The iron base of a wall-mounted painting robot has a round service opening in the face that goes against the wall. This part closes it and keeps the purge air in.

- Opening: 340 mm diameter, in a recess 390 mm across and 14 mm deep, measured from the mounting face.
- The recess floor has 18 M6 threads, 11 mm deep, evenly spaced on a 364 mm circle about the opening's centre.
- A flat gasket lies on the floor, 0.8 mm thick when squeezed.
- A steel wall plate covers the mounting face, so nothing may stand above it, screw heads (6 mm high) included.
- Inside pressure: up to 25 mbar.
- Solvent vapour and damp behind the robot.
- It comes off for work on the cables.
- 300 a year.

The load is small: 2,500 Pa on a 340 mm opening is 227 N, or 13 N a screw. What matters is a flat plate that presses the gasket evenly between screws 63 mm apart.

Depth sets the limit. The recess has 14 mm, less 0.8 for the gasket and 6 for the heads, which leaves 7.2. I take 6 mm mild steel, so the heads stay 1.2 mm below the wall plate. M6 × 16 screws then reach 9.2 mm into their threads.

The disc is 386 mm across. That leaves 2 mm all round in the recess and 7.7 mm of metal outside the 6.6 mm holes. Outline and holes are laser cut in one go, with no bends or machining. Zinc plating protects the steel where nobody will see it rust.

The part in OpenSCAD (millimetres):

```openscad
// Hatch plate.
//
// The origin lies on the robot's swivel axis, 20 mm from the opening's centre. z = 0 is the plate's outer face, 7.2 mm inside the mounting face, and z points into the base.

$fn = 96;

CLEAR_6 = 6.6;  // ISO 273, medium

HATCH_AT = [-20, 0];
HATCH_D = 340;
HATCH_T = 6;
HATCH_SCREWS = 18;

eps = 0.01;

module ring(circle, count, first = 0)
    for (k = [0 : count - 1])
        rotate(first + 360 * k / count)
            translate([circle / 2, 0, 0])
                children();

translate(HATCH_AT)
    difference() {
        cylinder(d = HATCH_D + 46, h = HATCH_T, $fn = 360);
        ring(HATCH_D + 24, HATCH_SCREWS, 10)
            translate([0, 0, -eps])
                cylinder(d = CLEAR_6, h = HATCH_T + 2 * eps);
    }
```
